Inside a spectrophotometer's lamp house, a stepper turns a concave mirror by 30° to send the light of one lamp or the other into a slit 2 mm high. From the house's floor, the motor's 5 mm shaft, with a flat 0.5 mm deep, ends 12 mm up and the beam lies 24 mm up; the mirror is 20 mm across with a flat back, 4 mm thick in the middle, and the middle of its face must stand 7 mm from the shaft's axis, 52 mm from the lamp and 164 mm from the slit. The mirror's height must be finely adjustable on the assembly table, two posts 7 mm high and 4.3 mm thick at the foot, centred 10 mm from the axis, are to stop the rotation 10° beyond each lamp, and a cut-out limits the house to about 90 °C; production is 3,000 a year.

Height matters most here: raising the mirror by 0.1 mm moves the lamp's image by 0.1 x (1 + 164 / 52) = 0.4 mm at a slit only 2 mm high. A screw in the post's own axis therefore stands on the shaft's end and lifts post and mirror together. Its M3 thread moves 0.5 mm a turn.

The post is turned to 14 mm from aluminium bar, which bears the lamps' heat, and is anodised black against stray light. The 5.03 mm bore is reamed, so the post slides on the shaft with little play. Yet 0.03 mm over the 11 mm of shaft inside it still allows a tilt of 0.16°, which moves the image by 2 x 164 x 0.03 / 11 = 0.9 mm. A radial M3 screw then locks the post on the shaft's flat and presses the play to one side. The image's height is therefore judged with this screw tight; if it is off, the screw is loosened, the height corrected and the post locked again.

A flat is milled 3 mm from the axis, which with the 4 mm mirror puts its face at 7 mm. The step below it, 13 mm above the post's foot, carries the mirror's rim and so sets its centre. The foot clears the house's floor by 1 mm, which puts that centre 1 + 13 + 10 = 24 mm up, in the beam.

A 2 mm radial hole takes the stop pin. At 7 mm radius the post itself passes the two fixed posts by more than 0.8 mm.

The model, in FreeCAD:

```python
"""Selector post. Its foot lies at z = 0, 1 mm above the lamp house's floor. Its mirror looks along x. The screw in its axis stands on the shaft's end and sets the height of the lamp's image."""

import FreeCAD as App
import Part
from FreeCAD import Vector

SELECTOR_OFF = 7
STOP_PIN = 2


def pin(d, z0, z1):
    return Part.makeCylinder(d / 2, z1 - z0, Vector(0, 0, z0))


POST = dict(d=14, top=24, flat=SELECTOR_OFF - 4, step=13, bore=12, screw=4)

p = POST
part = pin(p["d"], 0, p["top"])

flat = Part.makeBox(10 - p["flat"], 20, p["top"] - p["step"], Vector(p["flat"], -10, p["step"]))
bore = [pin(5.03, 0, p["bore"]), pin(4.8, p["bore"], p["bore"] + 0.6), pin(3, p["bore"] + 0.6, p["top"])]
for tool in [flat] + bore:
    part = part.cut(tool)

for way, d in ((Vector(0, 1, 0), 3), (Vector(1, 0, 0), STOP_PIN)):
    part = part.cut(Part.makeCylinder(d / 2, 10, Vector(0, 0, p["screw"]), way))

result = part.removeSplitter()
Part.show(result)
```
